A suspension strap pulls on a wire loop at the front of a prosthetic socket, and this tab ties the loop to the wall. The loop's bar is 2.5 mm wire, straight for 23 mm, and must stay free to swing. Its centre lies 14.5 mm below a single 5 mm rivet with a 9.2 mm head. The strap pulls with up to 100 N as the leg swings. The tab lies against clothing and sweat, so it may have no sharp corner. One goes on each leg, 400 a year.

A strip folded round the bar needs no second piece, and the one rivet shuts the fold. Polypropylene bears the repeated flexing and does not corrode. A 1 mm sheet is cut flat, bent, and pressed shut round the loop.

The strip is 23 mm wide, the full straight length of the bar, so the loop cannot slide sideways. The fold's inside radius is 1.3 mm against the wire's 1.25, which leaves it free to turn. The upper leaf then ramps down at 35 degrees and lies flat on the lower one, so the rivet clamps two flat layers.

Beside the 5.2 mm hole the two leaves leave about 25 mm²: 100 / 25 = 4 MPa. The end is rounded to 8.5 mm about the rivet, which keeps 5.9 mm of edge and leaves no sharp corner there to catch on clothes.

The part in build123d (millimetres):

```python
"""Strap tab. A strip folded round the loop; its origin is the rivet's hole, its underside lies on the socket."""

import math
from build123d import *

RIVET_D = 5
TAB_T = 1
TAB_W = 23
TAB_R = 8.5
TAB_DROP = 14.5
TAB_JOGGLE = 35
LOOP_WIRE = 2.5


def polar(radius, degrees, centre=(0, 0)):
    return centre[0] + radius * math.cos(math.radians(degrees)), centre[1] + radius * math.sin(math.radians(degrees))


TAB_FOLD = LOOP_WIRE / 2 + 0.05  # inside radius round the loop's bar
TAB_AIR = 0.04  # between its leaves
TAB_RAMP = (2 * TAB_FOLD - TAB_AIR - 3 * TAB_T * (1 - math.cos(math.radians(TAB_JOGGLE)))) / math.sin(math.radians(TAB_JOGGLE))
TAB_NECK = TAB_DROP - 1  # the upper leaf leaves the bar here, and ramps down onto the lower


def tab_outline():
    with BuildSketch() as outline:
        with BuildLine():
            Polyline(polar(TAB_R, 15), (TAB_W / 2, 1 - TAB_R), (TAB_W / 2, -2 * TAB_DROP), (-TAB_W / 2, -2 * TAB_DROP), (-TAB_W / 2, 1 - TAB_R), polar(TAB_R, 165))
            ThreePointArc(polar(TAB_R, 165), (0, TAB_R), polar(TAB_R, 15))
        make_face()
        Circle(RIVET_D / 2 + 0.1, mode=Mode.SUBTRACT)
    return outline.sketch


high, bend = 1.5 * TAB_T + 2 * TAB_FOLD, 1.5 * TAB_T
with BuildLine(Plane.YZ) as path:
    under = Line((TAB_R + 1, TAB_T / 2), (-TAB_DROP, TAB_T / 2))
    fold = JernArc(under @ 1, under % 1, TAB_FOLD + TAB_T / 2, -180)
    over = Line(fold @ 1, (-TAB_NECK, high))
    down = JernArc(over @ 1, over % 1, bend, -TAB_JOGGLE)
    ramp = Line(down @ 1, down @ 1 + (down % 1) * TAB_RAMP)
    level = JernArc(ramp @ 1, ramp % 1, bend, TAB_JOGGLE)
    Line(level @ 1, (TAB_R + 1, 1.5 * TAB_T + TAB_AIR))
with BuildPart() as tab:
    with BuildSketch(Plane.XZ.offset(-TAB_R - 1)):
        with Locations((0, TAB_T / 2)):
            Rectangle(TAB_W, TAB_T)
    sweep(path=path.line)
    extrude(tab_outline(), 2 * high, dir=(0, 0, 1), mode=Mode.INTERSECT)

result = tab.part
```
